- Task: draw a grinding wheel's adapter onto the spindle's taper and keep it there.
- Datum: the floor of a recess in the adapter's front, measured outward.
- Recess: 10 mm deep, threaded M24 x 1.5 for a puller, so 22.4 mm clear inside. The hole in its floor is 18.4 mm.
- Spindle end: M12 left-hand thread, ending 16 mm from the floor. A key in its end holds it during tightening.
- The wheel turns clockwise, seen from the front, at 3450 rpm.
- Pull: 3 kN.
- An ordinary spanner must fit, without touching the adapter.
- Dry abrasive dust. Wheels are changed often.
- 60 a year.

Everything has to fit inside the puller's thread, so the nut is slim and long: 21.5 mm across, 0.45 clear of the thread's crests, and 16 mm long, flush with the spindle's end.

It bears on a ring only 1.5 mm wide, between 18.4 and 21.5 mm: 97 mm². At 3 kN that is 31 N/mm², which is light for 42CrMo4, and the steel also stands frequent spanner use.

A hexagon in this diameter could be only 18 mm across flats; two flats are quicker to mill, and stand 19 mm apart. They start 9 mm from the floor, and 6 mm of them stand clear of the recess for the spanner. Below them the nut stays round, so its seat is whole.

The thread is left-handed, so the wheel's drag tends to tighten it. The nut is turned and tapped from bar, then blackened.

The part in build123d (millimetres):

```python
"""Nose nut."""

import math
from build123d import *

ADD = Mode.ADD
CUT = Mode.SUBTRACT
RIGHT = (1, 0, 0)
BACK = (0, 1, 0)
UP = (0, 0, 1)
SIDES = (-1, 1)


def corners_of(us, vs, r=0):
    return [(us[0], vs[0], r), (us[1], vs[0], r), (us[1], vs[1], r), (us[0], vs[1], r)]


def both(half, middle=0):
    return (middle - half, middle + half)


NOSE_NUT_D = 21.5
NOSE_NUT_LONG = 16
NOSE_NUT_FLATS = 19
NOSE_NUT_RIM = 9


def across(axis, at):
    """The sketch plane across an axis. Its two coordinates are, across x: y, z; across y: x, z; across z: x, y."""
    return {"x": Plane.YZ.offset(at), "y": Plane.XZ.offset(-at), "z": Plane.XY.offset(at)}[axis]


def outline(plane, corners):
    """A closed outline through corners (u, v) or (u, v, radius)."""
    with BuildSketch(plane) as sketch:
        Polygon(*[c[:2] for c in corners], align=None)
        for u, v, radius in (c for c in corners if len(c) == 3 and c[2]):
            fillet(sketch.vertices().sort_by_distance((u, v, 0))[0], radius)
    return sketch.sketch


def prism(axis, corners, span, mode=ADD, draft=0):
    """From the first of span to the second, narrowing on the way by the draft."""
    way = Vector({"x": RIGHT, "y": BACK, "z": UP}[axis]) * math.copysign(1, span[1] - span[0])
    face = outline(across(axis, span[0]), corners).face()
    extrude(face if face.normal_at().dot(way) > 0 else -face, abs(span[1] - span[0]), taper=draft, mode=mode)


def block(xs, ys, zs, mode=ADD, r=0, axis="z", draft=0):
    """A block between limits, with its edges along axis rounded to r."""
    us, vs, span = {"x": (ys, zs, xs), "y": (xs, zs, ys), "z": (xs, ys, zs)}[axis]
    prism(axis, corners_of(sorted(us), sorted(vs), r), span, mode, draft)


def sided(side, span):
    return (side * span[0], side * span[1])


def turned(profile, mode=ADD, place=Location()):
    """A profile (r, z) or (r, z, radius), revolved about the z of place."""
    revolve(place * outline(Plane.XZ, profile), Axis.Z.located(place), mode=mode)


r = NOSE_NUT_D / 2
with BuildPart() as nut:
    turned([(6, 0), (r, 0), (r, NOSE_NUT_LONG, 1), (6, NOSE_NUT_LONG)])
    for s in SIDES:
        block(sided(s, (NOSE_NUT_FLATS / 2, r + 1)), both(r), (NOSE_NUT_RIM, NOSE_NUT_LONG), CUT)

result = nut.part
```
